An underwater vehicle stands on the lower corners of its end frames. A tube runs through each corner, and this part closes the tube's end and ties tube and frame together.

Measured from the tube's axis and the frame's outer face:
- The frame is a 10 mm plastic plate with a round boss of 74 mm about the tube. It has two M3 threads, 31 mm to either side of the axis, level with it.
- The aluminium tube is 40 mm outside (40.3 at most) and 36 inside. It ends 14 mm beyond the face and has a 5.5 mm hole in its underside, 7 mm from the face.
- The ground lies 37 mm below the axis; nothing may stand lower.
- Hung by one end, the vehicle pulls tube and frame apart with 135 N.
- It meets fresh water, sun, and knocks on stone.
- Four are needed a year.

The part must hold a thread, shrug off knocks and not swell in water, so I turn it from acetal bar and then drill it crosswise.

Its base is 74 mm across, like the boss. From there a 36 mm arc runs in to a 48 mm end with a 5 mm edge radius, which leaves no corner to catch. The 40.4 mm socket takes the largest tube. It is 15 deep, so the tube ends 1 mm short of the floor, and 11 mm of floor remains.

An M5 thread runs up from below through 10.8 mm of wall, and its screw enters the tube's hole. At 135 N it bears on the 2 mm tube wall with 135 / (5 × 2) = 13.5 MPa. The head's seat is 31 mm from the axis, 5 mm inside the surface, so a low head never touches the ground.

The two M3 seats lie 8 mm above the base in 6 mm notches that are open to the rim, so a cutter reaches them straight from the end.

The part in FreeCAD (millimetres):

```python
"""Foot cap. The tube's axis is z, the frame's outer face is z = 0, and the ground lies toward -x."""

import math

import FreeCAD as App
import Part
from FreeCAD import Vector

CLEAR = {3: 3.4, 4: 4.5, 5: 5.5, 6: 6.6, 10: 10.2}
LEAD_IN = 0.5
BOSS_D = 74
TUBE_BORE = 40.4
CAP_L, CAP_FLAT_D, CAP_CURVE, CAP_SOCKET = 26, 48, 36, 15
CAP_BLEND = 5
TUBE_SCREW_Z, TUBE_SCREW_SEAT, TUBE_SCREW_ROOM = 7, 31, 10  # a screw from below pins each foot cap to its tube, so the lower tubes tie the end frames together
CAP_SCREW_R, CAP_SEAT, CAP_COUNTERBORE = 31, 8, 6


def arc(centre, start, end):
    """The shorter arc about centre from start to end."""
    middle = (start - centre) + (end - centre)
    middle.normalize()
    return Part.Arc(start, centre + middle * (start - centre).Length, end).toShape()


def half_section():
    """The half section of the cap in the XZ plane, with the rim of its top end rounded."""
    bore = TUBE_BORE / 2
    rim = Vector(BOSS_D / 2, 0, 0)
    corner = Vector(CAP_FLAT_D / 2, 0, CAP_L)

    # the side bulges outward, so its centre lies on the axis' side of the chord
    chord = corner - rim
    inward = Vector(-chord.z, 0, chord.x)
    inward.normalize()
    centre = (rim + corner) * 0.5 + inward * math.sqrt(CAP_CURVE**2 - (chord.Length / 2) ** 2)

    # the blend touches the side from within and the flat end from below
    blend_z = CAP_L - CAP_BLEND
    reach = CAP_CURVE - CAP_BLEND
    blend_r = centre.x + math.sqrt(reach**2 - (blend_z - centre.z) ** 2)
    blend_centre = Vector(blend_r, 0, blend_z)
    side_end = centre + (blend_centre - centre) * (CAP_CURVE / reach)
    flat_end = Vector(blend_r, 0, CAP_L)

    points = [
        flat_end,
        Vector(0, 0, CAP_L),
        Vector(0, 0, CAP_SOCKET),
        Vector(bore, 0, CAP_SOCKET),
        Vector(bore, 0, LEAD_IN),
        Vector(bore + LEAD_IN, 0, 0),
        rim,
    ]
    edges = [Part.LineSegment(a, b).toShape() for a, b in zip(points, points[1:])]
    edges += [arc(centre, rim, side_end), arc(blend_centre, side_end, flat_end)]
    return Part.Face(Part.Wire(edges))


def screw_notch():
    """The seat of a screw's head is open to the rim."""
    r = CAP_COUNTERBORE / 2
    outside = CAP_SCREW_R + 2 * CAP_COUNTERBORE
    a = Vector(-r, CAP_SCREW_R, CAP_SEAT)
    b = Vector(-r, outside, CAP_SEAT)
    c = Vector(r, outside, CAP_SEAT)
    d = Vector(r, CAP_SCREW_R, CAP_SEAT)
    edges = [
        Part.Arc(a, Vector(0, CAP_SCREW_R - r, CAP_SEAT), d).toShape(),
        Part.LineSegment(d, c).toShape(),
        Part.LineSegment(c, b).toShape(),
        Part.LineSegment(b, a).toShape(),
    ]
    return Part.Face(Part.Wire(edges)).extrude(Vector(0, 0, CAP_L))


def make_cap():
    cap = half_section().revolve(Vector(0, 0, 0), Vector(0, 0, 1), 360)
    notch = screw_notch()
    for angle in (0, 180):
        cap = cap.cut(notch.rotated(Vector(0, 0, 0), Vector(0, 0, 1), angle))
    for y in (CAP_SCREW_R, -CAP_SCREW_R):
        cap = cap.cut(Part.makeCylinder(CLEAR[3] / 2, CAP_L + 2, Vector(0, y, -1)))
    return cap


cap = make_cap()
start = Vector(-BOSS_D / 2, 0, TUBE_SCREW_Z)
cap = cap.cut(Part.makeCylinder(5 / 2, BOSS_D / 2, start, Vector(1, 0, 0)))
cap = cap.cut(Part.makeCylinder(TUBE_SCREW_ROOM / 2, BOSS_D / 2 - TUBE_SCREW_SEAT, start, Vector(1, 0, 0)))

result = cap.removeSplitter()
Part.show(result)
```
